A flameproof relay case sits on the roof of a mine machine, where stones can fall on it. This part shields its top and two opposite sides; separate flat plates, welded on later, close the other two.

Requirements, from the roof's surface:
- The case is 164 mm square and reaches 122 mm up, screw heads included.
- It stands on a steel base 188.6 mm square and 12 mm thick, with an M5 thread in the middle of two opposite edges, 6 mm up.
- A dent must not reach the case.
- The finished box may take up 215 x 215 mm of roof and 180 mm of height.
- It is removed to open the case.
- 30 a year.

A dent needs somewhere to go, so I leave air above the case. The part is 160 mm high outside and 157 mm inside, which keeps 35 mm over the screw heads. At the sides there are 13.5 mm.

One strip of 3 mm S235, folded twice into a U, makes the top and two sides without a seam where the stones land. The inside bend radius is 4 mm. It is 197 mm wide outside, so the 191 mm inside leaves 1.2 mm a side round the base. It is 191 mm long, so that two 3 mm end plates bring the box to 197 mm square, within its 215 mm. I ask the end plates' designer to make them 197 mm wide, to match.

A closer fit of 0.2 mm a side is too small: a folded width varies by about ±0.5 mm, so an inside of 189 mm can come out at 188.5 mm, under the base's 188.6 mm even before paint.

A single 5.5 mm hole in each side, 6 mm from the lower edge, meets the M5 thread in the base. Two screws free the whole cover.

The model, in build123d:

```python
"""Trip box cover."""

from functools import cache
from build123d import *

sheet_t = 3
sheet_r = 4
trip_box_size = (197, 197, 160)
ADD, CUT = Mode.ADD, Mode.SUBTRACT
Z = Vector(0, 0, 1)


def outline(*corners):
    """A polygon; a corner's third number rounds it."""
    with BuildSketch() as sketch:
        Polygon(*[corner[:2] for corner in corners], align=None)
        for u, v, r in (corner for corner in corners if len(corner) == 3):
            fillet(sketch.vertices().sort_by_distance((u, v, 0))[0], r)
    return sketch.sketch


def beside(path, t):
    """The line t to the left of a path."""
    points = [Vector(p[0], p[1]) for p in path]
    lefts = [Z.cross((b - a).normalized()) for a, b in zip(points, points[1:])]
    return [tuple(p + (a + b) * (t / (1 + a.dot(b))))[:2] for p, a, b in zip(points, lefts[:1] + lefts, lefts + lefts[-1:])]


def folded(path, t, r):
    """The section of a folded sheet that lies to the left of the path, with inside radius r."""
    near, far = list(path), beside(path, t)
    for k in range(1, len(path) - 1):
        a, b, c = (Vector(*p) for p in path[k - 1:k + 2])
        to_left = (b - a).cross(c - b).Z * t > 0
        near[k], far[k] = (*near[k], r + abs(t) * to_left), (*far[k], r + abs(t) * (not to_left))
    return outline(*near, *far[::-1])


def slab(sketch, start, end, plane=Plane.XY, mode=ADD):
    extrude(plane.offset(start) * sketch, amount=end - start, dir=plane.z_dir, mode=mode)


def drum(d, start, end, at=((0, 0),), plane=Plane.XY, mode=ADD):
    with Locations(plane.offset(start)), Locations(*at):
        Cylinder(d / 2, end - start, align=(Align.CENTER, Align.CENTER, Align.MIN), mode=mode)


def holes(d, at=((0, 0),), plane=Plane.XY, start=-3000, end=3000):
    drum(d, start, end, at, plane, CUT)


trip_base_t = 12


@cache
def make_trip_box_cover():  # keeps falling stone off the flameproof case
    a, b, height = trip_box_size[0] / 2, trip_box_size[1] / 2 - sheet_t, trip_box_size[2]
    with BuildPart() as cover:
        slab(folded([(a, 0), (a, height), (-a, height), (-a, 0)], sheet_t, sheet_r), -b, b, Plane.XZ)
        holes(5.5, [(0, trip_base_t / 2)], Plane.YZ)
    return cover.part


result = make_trip_box_cover()
```
